Design the left front leg of a patient transfer machine, left as seen from its front. It carries a swivel castor out to the side of a steel post.

Measure x outward from the post's outer face, y rearward from the castor's stem, and z from the floor. The post has two M10 threads, at y 208, z 112 and at y 167, z 259. A 20 mm pivot pin comes out of it at y 149, z 226, and its shank must not bear on the leg. The castor's stem is at x 109, y 0. It screws into a block 16 mm thick whose top is at z 152, with M5 threads from above at x 71, y 40 and at x 50, y 61.

The wheels push up with about 500 N and trail up to 38 mm from the stem, in any direction. People brush past the leg, and it is cleaned daily. 500 a year.

The leg needs an upright face on the post and a level one over the castor, so one 5 mm S355 plate, laser-cut and bent once, does both. Its level part lies on the block at z 152 and tapers to a 30 mm radius round the stem. Countersunk holes keep the M5 heads flush.

The upright cheek must also reach down to the lower bolt, behind the bend. An 8 mm relief slot separates the two there. Spread over the bend's 161 mm, 500 N x 147 mm gives only 110 MPa, but the load crowds toward the slot as it turns into the cheek. The slot therefore ends in a round 24 mm eye instead of a sharp corner.

The bolt holes are 11 mm. The pin's hole is 22 mm, so the pin stays clear wherever the bolts let the leg sit. The cut edges are tumbled before powder coating, for the hands and shins that meet them.

The model, in CadQuery:

```python
"""Left leg. Here x = 0 is the machine's middle and the leg lies at negative x, with the post's outer face at x = -153.
y runs rearward from the castor's stem, and z up from the floor."""

import math
import cadquery as cq


def step(point, length, angle):
    """The point that lies length away from point, at angle."""
    return (point[0] + length * math.cos(math.radians(angle)), point[1] + length * math.sin(math.radians(angle)))


def heading(a, b):
    return math.degrees(math.atan2(b[1] - a[1], b[0] - a[0]))


CLEAR = {3: 3.4, 4: 4.5, 5: 5.5, 6: 6.6, 8: 9, 10: 11}
SINK_M5 = 11.2  # ISO 10642
RAIL_X = 138
RAIL_W = 30
DECK_Z = 70
POST_FOOT = (225, DECK_Z)
POST_LEAN = 22
POST_PIVOT = (173, -12)  # along the post, and across it toward the rear
POST_BOLTS = [(45, 0), (197, 17)]


def on_post(along, across):
    return step(step(POST_FOOT, along, 90 + POST_LEAN), across, POST_LEAN)


LEAN_AT = on_post(*POST_PIVOT)
CHEEK_X, LEG_T, LEG_BEND_R, LEG_TOP = RAIL_X + RAIL_W / 2, 5, 10, 157
LEG_Y, LEG_TIP_R, LEG_HEEL, LEG_RELIEF = (7, 168), 30, 184, 8
RELIEF_EYE, RELIEF_LIP_R = 24, 3.5  # the bend's relief slot ends in a round eye, where the castor's load turns into the cheek
PIVOT_HOLE = 22  # the pivot pin passes wherever the leg's bolts let it sit
CHEEK_ARC, CHEEK_CORNER, CHEEK_FOOT = ((38, 246), (138, 294)), (222, 36), 94  # the corner as along and across the post
CASTOR_X = 262
BLOCK_ANGLE = 134
BLOCK_SCREWS = (55, 85)

BEND_X, BEND_Z = CHEEK_X + LEG_T + LEG_BEND_R, LEG_TOP + LEG_BEND_R  # where the leg's bend ends and begins
BLOCK_HOLES = [step((CASTOR_X, 0), s, BLOCK_ANGLE) for s in BLOCK_SCREWS]


def beside_post(across, z):
    return on_post((z - on_post(0, across)[1]) / math.cos(math.radians(POST_LEAN)), across)


def leg_cheek():
    """The upright cheek: an arc in front, and behind it a tail that reaches down past the bend."""
    heel = LEG_Y[1] + LEG_RELIEF
    corner, foot = on_post(*CHEEK_CORNER), beside_post(CHEEK_CORNER[1], CHEEK_FOOT)
    cheek = (
        cq.Workplane("YZ", origin=(CHEEK_X, 0, 0))
        .moveTo(LEG_Y[0], BEND_Z)
        .threePointArc(*CHEEK_ARC)
        .lineTo(*corner)
        .lineTo(*foot)
        .lineTo(heel, CHEEK_FOOT)
        .lineTo(heel, BEND_Z)
        .close()
        .pushPoints([LEAN_AT])
        .circle(PIVOT_HOLE / 2)
        .pushPoints([on_post(*b) for b in POST_BOLTS])
        .circle(CLEAR[10] / 2)
        .extrude(LEG_T)
        .moveTo(LEG_Y[1] + RELIEF_EYE / 2, BEND_Z)
        .circle(RELIEF_EYE / 2)
        .cutBlind(LEG_T)
    )
    for (y, z), radius in [
        (corner, 20),
        (foot, 12),
        ((heel, CHEEK_FOOT), 12),
        ((heel, BEND_Z - RELIEF_EYE / 2), RELIEF_LIP_R),
    ]:
        at = cq.selectors.NearestToPointSelector((CHEEK_X + LEG_T / 2, y, z))
        cheek = cheek.edges("|X").edges(at).fillet(radius)
    return cheek


def leg_bend():
    outer = LEG_BEND_R + LEG_T
    return (
        cq.Workplane("XZ", origin=(BEND_X, LEG_Y[1], BEND_Z))
        .moveTo(-outer, 0)
        .threePointArc(step((0, 0), outer, 225), (0, -outer))
        .lineTo(0, -LEG_BEND_R)
        .threePointArc(step((0, 0), LEG_BEND_R, 225), (-LEG_BEND_R, 0))
        .close()
        .extrude(LEG_Y[1] - LEG_Y[0])
    )


def leg_flat():
    """The leg beyond its bend."""
    tip, ends = (CASTOR_X, 0), [(BEND_X, LEG_Y[0]), (LEG_HEEL, LEG_Y[1])]
    touch = [step(tip, LEG_TIP_R, heading(tip, p) + way * math.degrees(math.acos(LEG_TIP_R / math.dist(tip, p)))) for p, way in zip(ends, (1, -1))]
    return (
        cq.Workplane("XY", origin=(0, 0, LEG_TOP))
        .moveTo(*touch[0])
        .threePointArc(step(tip, LEG_TIP_R, -30), touch[1])
        .lineTo(*ends[1])
        .lineTo(BEND_X, LEG_Y[1])
        .lineTo(*ends[0])
        .close()
        .extrude(-LEG_T)
        .edges("|Z")
        .edges(cq.selectors.NearestToPointSelector((*ends[1], LEG_TOP - LEG_T / 2)))
        .fillet(8)
        .faces(">Z")
        .workplane(origin=(0, 0, LEG_TOP))
        .pushPoints(BLOCK_HOLES)
        .cskHole(CLEAR[5], SINK_M5, 90, depth=LEG_T)
    )


def make_right_leg():
    return leg_cheek().union(leg_bend()).union(leg_flat())


result = make_right_leg().mirror("YZ")
```
